House a tiny worm and its two bearings inside a camera arm. 150 a year; dry, greased.

Datum: pan axis at the arm's face; x forward, y left, z up.
- Wheel: 17 mm diameter on the pan axis, z ±2. Its clutch above it is 16 mm in diameter; the arm's bearing boss below it is 17.6 mm, and stands in the pocket up to z −3.
- Worm: along x at y 11.52, z 0. Bearings 4 x 10 x 4 at x −18 to −14 and 7.5 to 11.5. It goes in from the rear, and pushes along its axis with 75 N.
- Motor mount: closes the rear at x −17 and takes the bearing's last 1 mm. Its M2 screws are at y ±2.5, z 3.1, and enter 4.5 mm.
- Arm's M2.5 threads: (−13.2, −10.9) and (13.2, −2.6); the 8 mm screws enter 5 mm. Holes for 2.5 mm dowels: (−13.2, −6) and (13.2, 2.3).
- Room: a pocket 6.5 deep from y 4.5 outward, ending at x 15 in front; a cover 6.5 above the face; walls at y 18.2 and x 19.

Height is scarce: 13 mm between pocket and cover for bearings of 10 mm. The housing is 12.4 mm high, which leaves 0.3 mm above and below, and 1.2 mm of wall round the bearings.

One bore from the rear takes the worm with both bearings, so they share an axis. The far outer ring stands on the bore's floor, where a shallow recess clears the inner ring. The end wall behind it is 1.4 mm thick, and 1 mm at the recess.

The worm pushes the housing away from the wheel, so the feet reach round the wheel to both sides of it. They stand on the arm's face, with one screw and one dowel each. Dowels keep the centre distance when the housing is taken out. A cut of 9.3 mm radius clears the wheel by 0.8 mm and the arm's boss by 0.5 mm, so it runs through the housing's whole height.

The feet are 6.2 mm thick. Counterbores leave 3 mm under the screw heads, so the heads stay below the cover and the 8 mm screws enter 5 mm. It is milled from 6061-T6.

The model, in OpenSCAD:

```openscad
// Pan motor bracket. z = 0 is the arm's face and the worm's axis. It houses the worm's bearings, and is dowelled to the arm on both sides of the wheel.

$fn = 96;
eps = 0.01;

SLIP = 0.02;
TIGHT = 0.02;  // the dowels' holes are cut under size by half of this, so that they stay tight in warm aluminium
WORM_PLAY = 0.1;
WORM_END_WALL = 1.5;
WORM_DOWEL_D = 2.5;
MOUNT_T = 5.5;
MOUNT_RECESS = 1;
CAP_SEAT = 3;

// the worm and its wheel
worm_module = 0.5;
worm_d = 7;
wheel_teeth = 32;
bearing = [4, 10, 4];  // MR104 bearings
near = 14;
far = 7.5;
notch = 9.3;

// the case
half = 6.2;
rear_y = -14.8;
front_x = 17.1;
front_y = -6.5;
foot_r = 1;

PAN_FOOT = [[-13.2, -10.9], [13.2, -2.6]];
PAN_DOWELS = [[-13.2, -6], [13.2, 2.3]];
PAN_EAR_YS = [-2.5, 2.5];

// M2 and M2.5 screws
EAR_SCREW = 2;
EAR_PITCH = 0.4;
FOOT_CLEAR = 2.9;
FOOT_COUNTERBORE = 5.5;  // DIN 974-1, row 1

lead_angle = atan(worm_module / worm_d);
cross_module = worm_module / cos(lead_angle);  // the module along the worm and round its wheel
PAN_Y = round(100 * (worm_d + cross_module * wheel_teeth) / 2) / 100;

// How far the worm's housing reaches from the mesh, toward the motor and away from it.
motor_end = near + bearing[2] - MOUNT_RECESS;
far_end = far + bearing[2] + WORM_END_WALL;

// A blind tapped hole for a screw that enters so far: the thread, and the tap drill's run-on and point.
module tapped(d, pitch, enters) {
    core = (d - pitch) / 2;
    thread = enters + 1.5 * pitch;
    drilled = thread + 1.5 * pitch + 0.1;
    rotate_extrude()
        polygon([
            [0, eps], [d / 2, eps], [d / 2, -thread], [core, -thread],
            [core, -drilled], [0, -drilled - core * tan(20)]
        ]);
}

// A plain hole with a flat floor.
module bore(d, depth) {
    translate([0, 0, -depth])
        cylinder(d = d, h = depth + eps);
}

// The bore for a worm with both its bearings, sunk from the motor's end. The far bearing's outer ring stands on its floor, and a recess clears the inner ring.
module worm_seat() {
    r = (bearing[1] + SLIP) / 2;
    recess = bearing[1] / 2 - 1.5;
    depth = motor_end + far_end - WORM_END_WALL + WORM_PLAY;
    rotate_extrude()
        polygon([
            [0, eps], [r, eps], [r, -depth], [recess, -depth],
            [recess, -depth - 0.4], [0, -depth - 0.4]
        ]);
}

// A foot between x0 and x1, with its free corners rounded at y0.
module foot(x0, x1, y0) {
    hull() {
        for (x = [x0 + foot_r, x1 - foot_r])
            translate([x, y0 + foot_r])
                circle(foot_r);
        translate([x0, 0])
            square([x1 - x0, 1]);
    }
}

module feet() {
    foot(-motor_end, -notch, rear_y);
    foot(notch, front_x, front_y);
    polygon([
        [-motor_end, 0], [front_x, 0], [front_x, PAN_Y - half],
        [far_end, PAN_Y + half], [-motor_end, PAN_Y + half]
    ]);
}

// room for the wheel, its clutch and the arm's boss
module notched() {
    difference() {
        children();
        circle(notch);
    }
}

difference() {
    union() {
        translate([0, 0, -half])
            linear_extrude(half + eps)
                notched()
                    translate([-motor_end, PAN_Y - half])
                        square([motor_end + far_end, 2 * half]);
        linear_extrude(half)
            notched()
                feet();
    }

    translate([-motor_end, PAN_Y, 0])
        rotate([0, -90, 0])
            worm_seat();

    for (y = PAN_EAR_YS)
        translate([-motor_end, y, half / 2])
            rotate([0, -90, 0])
                tapped(EAR_SCREW, EAR_PITCH, 10 - MOUNT_T);

    for (p = PAN_FOOT)
        translate([p[0], p[1], half]) {
            bore(FOOT_COUNTERBORE, half - CAP_SEAT);
            bore(FOOT_CLEAR, half + eps);
        }

    for (p = PAN_DOWELS)
        translate([p[0], p[1], half])
            bore(WORM_DOWEL_D - TIGHT / 2, half + eps);
}
```
